- Carries a two-finger gripper on a robot's wrist.
- Datum: centre of the wrist's flat mounting face; x left, y up, z forward.
- Wrist: 2.4 mm holes on a 14 mm circle, at left, right, top and bottom. M2 screws come from behind.
- Left finger: turns on a micro servo, shaft up, at x = 11.2, z = 17.5. Case 22.3 × 11.8 mm, shaft 5.9 mm from its left end. Ears have holes 28 mm apart; their top is 11.4 mm below the horn face, which is at y = −4.2. The horn's centre screw is driven from above.
- Right finger: turns on a pin at x = −11.2, z = 17.5, whose top end, with an M2.5 thread, is at y = 8.58.
- A camera board begins at y = 14.8.
- Load: 0.216 N m at servo stall; 25 N sideways on the pin, 12 mm below its top.
- 3,000 a year. The servo is a wear part.

The servo hangs below the fingers and the pin above them, so the frame is a C with a shelf and a top flange. One folded piece keeps both axes in a fixed relation, which the fingers' mesh depends on. I use 1.52 mm 5052, laser-cut, folded twice over a mandrel and anodised.

The shelf's underside is at y = −15.6, against the servo's ears. It has a 22.7 × 12.2 mm window for the case and two tapped M2 holes, so the servo drops out downward once these two screws and the horn's centre screw are out.

The top flange's underside is at y = 8.58, where a screw through a 2.6 mm hole draws up the pin. A 7 mm hole over the servo shaft admits the driver. The flange's top at 10.1 mm leaves 4.7 mm to the camera board.

Only three M2 threads meet the wrist: the top one, at y = 7, would fall in the bend, which starts at 7.06. Two short slots cut through the upper bend.

The part in CadQuery (millimetres):

```python
"""Gripper frame. A C on the wrist, origin on the wrist's axis, 22 mm behind the centre of its mounting face: the top flange carries the follower's pivot, the shelf the servo."""

import cadquery as cq

SHEET = 1.52
BEND_RATIO = 1  # inside radius over thickness, the least that 5052 takes
HORN_PCD, CENTRE_HOLE = 14, 8  # the wrist's four holes round a centre hole
HORN_HOLES = [(HORN_PCD / 2, 0), (0, HORN_PCD / 2), (-HORN_PCD / 2, 0), (0, -HORN_PCD / 2)]
SERVO_PLAY = 0.4
FORK_AXIS = 22
MICRO_L = 22.3
MICRO_W = 11.8
MICRO_SHAFT_IN = 5.9
MICRO_PITCH = 28
MICRO_MID = MICRO_L / 2 - MICRO_SHAFT_IN
MICRO_HOLES = [MICRO_MID - MICRO_PITCH / 2, MICRO_MID + MICRO_PITCH / 2]
FRAME_W, FRAME_TOP, FRAME_L, FRAME_R = 39, 10.1, 26, 8
FRAME_BOTTOM, SHELF_LEFT, SHELF_RIGHT, SHELF_L, SHELF_STEP, SHELF_R = -15.6, 23, -12, 27, (5, 9), 5
VENT_W, VENT_AT, VENT_TOP, DRIVER_HOLE = 3.6, (9.7, 4.2), 4.5, 7
FRAME_SCREWS = [(x, y) for x, y in HORN_HOLES if y <= 0]  # the fourth would lie in the bend
PIVOT_X, PIVOT_Z = 11.2, 39.5
PIVOT_SCREW_HOLE = 2.6


def u_section(width, height, length, thickness=SHEET):
    """A folded U that stands on its web, outside sizes."""
    inside = (
        cq.Workplane("XY", origin=(0, 0, thickness))
        .box(length, width - 2 * thickness, height - thickness, centered=(True, True, False))
        .edges("|X and <Z")
        .fillet(BEND_RATIO * thickness)
    )
    return (
        cq.Workplane("XY")
        .box(length, width, height, centered=(True, True, False))
        .edges("|X and <Z")
        .fillet((1 + BEND_RATIO) * thickness)
        .cut(inside)
    )


side, near, far = FRAME_W / 2, FORK_AXIS + SHELF_STEP[0], FORK_AXIS + SHELF_STEP[1]

web = u_section(FRAME_TOP - FRAME_BOTTOM, SHELF_STEP[0], FRAME_W).translate(
    (0, (FRAME_TOP + FRAME_BOTTOM) / 2, FORK_AXIS)
)

flange = (
    cq.Workplane("XZ", origin=(0, FRAME_TOP, 0))
    .polyline([(side, near), (side, FORK_AXIS + FRAME_L), (-side, FORK_AXIS + FRAME_L), (-side, near)])
    .close()
    .extrude(SHEET)
    .edges("|Y")
    .edges(">Z")
    .fillet(FRAME_R)
)
pivot_holes = (
    cq.Workplane("XZ", origin=(0, FRAME_TOP, 0))
    .pushPoints([(PIVOT_X, PIVOT_Z)])
    .circle(DRIVER_HOLE / 2)
    .pushPoints([(-PIVOT_X, PIVOT_Z)])
    .circle(PIVOT_SCREW_HOLE / 2)
    .extrude(SHEET)
)

shelf = (
    cq.Workplane("XZ", origin=(0, FRAME_BOTTOM, 0))
    .polyline([
        (side, near),
        (SHELF_LEFT, far),
        (SHELF_LEFT, FORK_AXIS + SHELF_L),
        (SHELF_RIGHT, FORK_AXIS + SHELF_L),
        (SHELF_RIGHT, far),
        (-side, near),
    ])
    .close()
    .extrude(-SHEET)
)
shelf = shelf.edges("|Y").edges(">Z").fillet(SHELF_R)
shelf = shelf.edges("|Y").filter(lambda e: abs(e.Center().z - far) < 0.01).fillet(2)
servo_window = (
    cq.Workplane("XZ", origin=(PIVOT_X - MICRO_MID, FRAME_BOTTOM, PIVOT_Z))
    .rect(MICRO_L + SERVO_PLAY, MICRO_W + SERVO_PLAY)
    .extrude(-SHEET)
    .edges("|Y")
    .fillet(0.5)
)
servo_screws = (
    cq.Workplane("XZ", origin=(0, FRAME_BOTTOM, 0))
    .pushPoints([(PIVOT_X - x, PIVOT_Z) for x in MICRO_HOLES])
    .circle(2 / 2)  # tapped M2
    .extrude(-SHEET)
)

wrist_holes = (
    cq.Workplane("XY", origin=(0, 0, FORK_AXIS))
    .circle(CENTRE_HOLE / 2)
    .pushPoints(FRAME_SCREWS)
    .circle(2 / 2)  # tapped M2
    .extrude(SHEET)
)
vents = (
    cq.Workplane("XY", origin=(0, 0, FORK_AXIS))
    .pushPoints([(VENT_AT[0], FRAME_TOP), (-VENT_AT[0], FRAME_TOP)])
    .slot2D(2 * (FRAME_TOP - VENT_AT[1]) + VENT_W, VENT_W, 90)
    .extrude(VENT_TOP)
)

result = (
    web.union(flange.cut(pivot_holes))
    .union(shelf.cut(servo_window).cut(servo_screws))
    .cut(wrist_holes)
    .cut(vents)
)
```
